Design the grille that fills the flat front face of a floor fan's guard. Ten round steel spokes, 2.5 mm thick and 36° apart, carry it; their front surfaces lie in one plane. From the fan's centre, a plate covers everything out to 42.5 mm. The face stays flat to 177 mm, and the grille of the side wall takes over at 175.5 mm, on a horizontal spoke. No gap may exceed 10 mm, even after some handling, and the air of a 400 mm impeller leaves through here, so block as little of it as possible. The guard is welded and then chrome plated. 50,000 a year.

One wire wound as a spiral fills the face without a joint per ring. It is drawn steel, 1.5 mm, wound flat in half turns and resistance-welded to the front of every spoke, about 150 crossings.

The pitch is 9 mm, which leaves 7.5 mm between turns. That keeps 2.5 mm in hand for a bent wire, and the wire blocks only 1.5 / 9 = 17% of the face.

The first half turn keeps a constant radius of 45 mm, so its inner side runs 1.8 mm outside the centre plate. After that each half turn grows by 4.5 mm. Thirty half turns bring the wire to 175.5 mm, where it ends on a horizontal spoke. Both wires are welded there, so neither has a loose end.

The part in OpenSCAD (millimetres):

```openscad
// Front spiral.

$fn = 96;

RIM_IN = 225;
WALL_ANGLE = 18;
SHOULDER_R = 35;
FRONT_RIB_D = 2.5;
FRONT_DEPTH = 65;
WIRE_D = 1.5;
WIRE_PITCH = 9;
FRONT_FIRST = 45;

// The radius at which the flat face of a rib of diameter d, or of what lies `lift` outside it, meets the shoulder.
function flat_end(d, depth, lift = 0) =
    let (
        end = RIM_IN - d / 2 * cos(WALL_ANGLE) + lift / cos(WALL_ANGLE),
        corner = end - (depth + lift) * tan(WALL_ANGLE)
    )
    corner - (SHOULDER_R + lift) * tan((90 - WALL_ANGLE) / 2);

// Where the half turns start and end on the x axis. The first has no pitch.
function spiral_ends(d, first, lift) =
    let (flat = floor(2 * (flat_end(d, FRONT_DEPTH, lift) - first) / WIRE_PITCH))
    [for (k = [-1 : flat]) (k % 2 == 0 ? -1 : 1) * (first + max(k, 0) * WIRE_PITCH / 2)];

// A round wire of diameter d along clockwise half turns between the ends.
module spiral(ends, d) {
    steps = $fn;      // per half turn
    sides = $fn / 3;  // around the wire
    turns = len(ends) - 1;
    rings = turns * steps;

    points = [
        for (k = [0 : turns - 1])
            let (
                centre = (ends[k] + ends[k + 1]) / 2,
                r = (ends[k] - ends[k + 1]) / 2
            )
            for (i = [0 : k == turns - 1 ? steps : steps - 1], j = [0 : sides - 1])
                let (
                    t = 180 * i / steps,
                    q = 360 * j / sides,
                    rq = r + sign(r) * d / 2 * cos(q)
                )
                [centre + rq * cos(t), -rq * sin(t), d / 2 * sin(q)]
    ];

    faces = concat(
        [[for (j = [0 : sides - 1]) j]],
        [
            for (i = [0 : rings - 1], j = [0 : sides - 1])
                let (a = i * sides, b = a + sides, n = (j + 1) % sides)
                [a + j, b + j, b + n, a + n]
        ],
        [[for (j = [sides - 1 : -1 : 0]) rings * sides + j]]
    );

    polyhedron(points = points, faces = faces, convexity = 10);
}

// The spiral lies on the flat face of the ribs.
lift = (FRONT_RIB_D + WIRE_D) / 2 + 0.01;

translate([0, 0, FRONT_DEPTH + lift])
    spiral(spiral_ends(FRONT_RIB_D, FRONT_FIRST, lift), WIRE_D);
```
